A crimping tool must not open before its stroke is complete, and this bar, hinged to one handle on 5.4 mm bushes, 0.5 mm eccentric to set the release, slides in a housing on the other, where a pawl catches it. Measured from the hinge along the bar, the pawl's axis moves from 74.7 mm with the tool open to 53.04 mm shut, 7.1 mm to the side of the bar's centreline; the pawl reaches 4.8 mm, must stand upright at both ends of the stroke and may let go only in the last 0.4 mm. The housing's channel is 7.9 x 2.4 mm inside, its lip covers the bar from 42.2 to 58.2 mm when open, a user forcing the handles apart pulls with up to 700 N, and 50,000 are made a year.

A flat bar with teeth on one edge can be blanked whole, so it is 2 mm C45, hardened to 46 HRC. It is 7.5 mm wide, with 0.4 mm of play in the channel.

The toothed edge passes 7.1 - 3.75 = 3.35 mm from the pawl's axis, so a 4.8 mm pawl has to tilt and then props the bar. Before and behind the teeth the edge drops to 5.3 mm from that axis, where the pawl swings upright.

The last tooth fixes the release: 53.04 + √(4.8² - 3.35²) + 0.4 = 56.9 mm from the hinge. Five shallow teeth at 1.5 mm pitch have rounded roots, which suits blanking. A short land at 45.5 to 47.5 mm runs under the lip when the tool is open.

The eye has a 5.5 mm bore in an 8.6 mm round end, where the pull gives 700 / (3.1 x 2) = 113 MPa.

The model, in OpenSCAD:

```openscad
// Rack. Low before and behind its teeth, where the pawl swings upright; a land runs under the housing's lip.

$fn = 96;

PIVOT_X = -20;
PIN_Y = 20.5;
OPEN = 18;
SWING = 12;  // of each handle
RACK_PIN = [54, -13.5];
HOUSING_PIN = [110, -15];
ECCENTRIC = 0.5;  // throw of the rack's bushes, drawn at mid-setting
ECCENTRIC_WAY = 55;
RACK_EYE = RACK_PIN + ECCENTRIC * [cos(ECCENTRIC_WAY), sin(ECCENTRIC_WAY)];
HOUSING_EYE = [7.7, 10.7];
PAWL_REACH = 4.8;
RACK_T = 2;
RACK_W = 7.5;
RACK_Y = -7.1;
RACK_TEETH = 5;
RACK_PITCH = 1.5;
RACK_DEPTH = 0.7;
RACK_L = 70;
RACK_NECK = 1.8;
RACK_TAPER = [37, 44];
RACK_LAND = [45.5, 47.5];
RACK_BORE = 5.5;
RACK_END_R = 4.3;
RELEASE = 0.4;  // frees the pawl just before the tool is shut
END_FILLET = 3;
eps = 0.01;

// Place of a lever's point once the lever has turned.
function on_lever(point, turned = 0) =
    let (a = OPEN - turned)
    [PIVOT_X + point[0] * cos(a) - point[1] * sin(a),
     PIN_Y + point[0] * sin(a) + point[1] * cos(a)];

// Distance along the bar from its eye, on the mirrored lever, to abreast of the housing's pin.
function strut(turned) =
    let (housing = on_lever(HOUSING_PIN, turned),
         eye = on_lever(RACK_EYE, turned),
         span = norm([housing[0] - eye[0], housing[1] + eye[1]]))
    sqrt(pow(span, 2) - pow(HOUSING_EYE[1] - RACK_Y, 2));

STRUT_SHUT = strut(SWING);
LAST_TOOTH = STRUT_SHUT - HOUSING_EYE[0] + sqrt(pow(PAWL_REACH, 2) - pow(RACK_Y + RACK_W / 2, 2)) + RELEASE;

function unit(v) = v / norm(v);

// Arc of radius r that rounds corner p between its neighbours a and b.
function rounded(a, p, b, r) =
    r == 0 ? [p] :
    let (u = unit(a - p),
         v = unit(b - p),
         half = acos(u * v) / 2,
         inward = unit(u + v),
         centre = p + inward * r / sin(half),
         middle = atan2(-inward[1], -inward[0]),
         turn = -sign(cross(u, v)),
         sweep = 180 - 2 * half,
         steps = max(2, ceil($fn * sweep / 360)))
    [for (i = [0 : steps])
        let (angle = middle + turn * sweep * (i / steps - 0.5))
        centre + r * [cos(angle), sin(angle)]];

// Outline over the corners [x, y, radius], each rounded to its own radius.
module outline(rows) {
    n = len(rows);
    corners = [for (row = rows) [row[0], row[1]]];
    polygon([for (i = [0 : n - 1])
        each rounded(corners[(i + n - 1) % n], corners[i], corners[(i + 1) % n], rows[i][2])]);
}

top = RACK_W / 2;
drop = top - RACK_NECK;
teeth = [for (k = [0 : RACK_TEETH - 1])
    let (x = LAST_TOOTH + k * RACK_PITCH)
    each [
        [x, top + 0.05, 0.15],
        if (k < RACK_TEETH - 1) [x + RACK_PITCH / 2, top - RACK_DEPTH, 0.15]
    ]];
teeth_end = LAST_TOOTH + (RACK_TEETH - 1) * RACK_PITCH;
shank = [
    [0, top, 0],
    [RACK_TAPER[0], top, 2],
    [RACK_TAPER[1], RACK_NECK, 1],
    [RACK_LAND[0], top, 0.5],
    [RACK_LAND[1], top, 0.5],
    [RACK_LAND[1] + drop, RACK_NECK, 0.5],
    [LAST_TOOTH - drop, RACK_NECK, 0.5]
];
tail = [
    [teeth_end + drop, RACK_NECK, 0.5],
    [RACK_L, RACK_NECK, 1.3],
    [RACK_L, -top, 1.3],
    [0, -top, 0]
];

// Fillet between the round end and the upper edge of the shank.
module end_fillet() {
    y = top + END_FILLET;
    x = sqrt(pow(RACK_END_R + END_FILLET, 2) - pow(y, 2));
    difference() {
        polygon([[0, 0], [x, 0], [x, y]]);
        translate([x, y]) circle(r = END_FILLET);
    }
}

module rack() {
    difference() {
        linear_extrude(RACK_T)
            union() {
                outline(concat(shank, teeth, tail));
                circle(r = RACK_END_R);
                end_fillet();
                mirror([0, 1]) end_fillet();
            }
        translate([0, 0, -eps]) cylinder(d = RACK_BORE, h = RACK_T + 2 * eps);
    }
}

rack();
```
